Behind a robot cleaner's brush roller, dirt escapes under the guard unless something holds it back. Datum: the rear edge of the guard's mouth, on its underside.

- The floor lies 4.2 mm below; runners keep that distance.
- The mouth is 168 mm wide.
- The guard's underside is flat for 6 mm behind the edge, then slopes up. The part is fixed there.
- The roller is 40.4 mm in diameter. Its axis is 14.6 mm ahead and 15.3 mm above, and nothing may touch it.
- The robot moves forward at 0.3 m/s over hard floors and rugs, which must not be scratched.
- The floor may be damp.
- Make 60,000 a year.

The section is the same along the whole mouth, so the lip is extruded in EPDM and cut to 167 mm, 0.5 mm short at each end. EPDM is soft on floors and stands damp.

A flat foot, 1 mm thick and 4.6 mm wide, fills most of the flat part of the guard and gives the glue its area. From there a blade about 0.9 mm thick leans forward and down at 45°. Its tip just meets the floor, 4.2 mm below the guard, so it gathers dirt without carrying the head's weight. Leaning forward, it lifts the dirt toward the roller and still stays about 2 mm clear of it.

The model, in CadQuery:

```python
"""Guard lip. The origin lies on the guard's underside, 1 mm behind the mouth's rear edge and midway along it; -y is forward, +z up."""

import cadquery as cq

MOUTH_W = 168
GUARD_LOW = 4.2

LIP_SECTION, LIP_L = [(5, 0), (0.4, 0), (-3.2, 0.6 - GUARD_LOW), (-2.6, -GUARD_LOW), (0.7, -1), (5, -1)], MOUTH_W - 1

result = cq.Workplane("YZ").polyline(LIP_SECTION).close().extrude(LIP_L / 2, both=True)
```
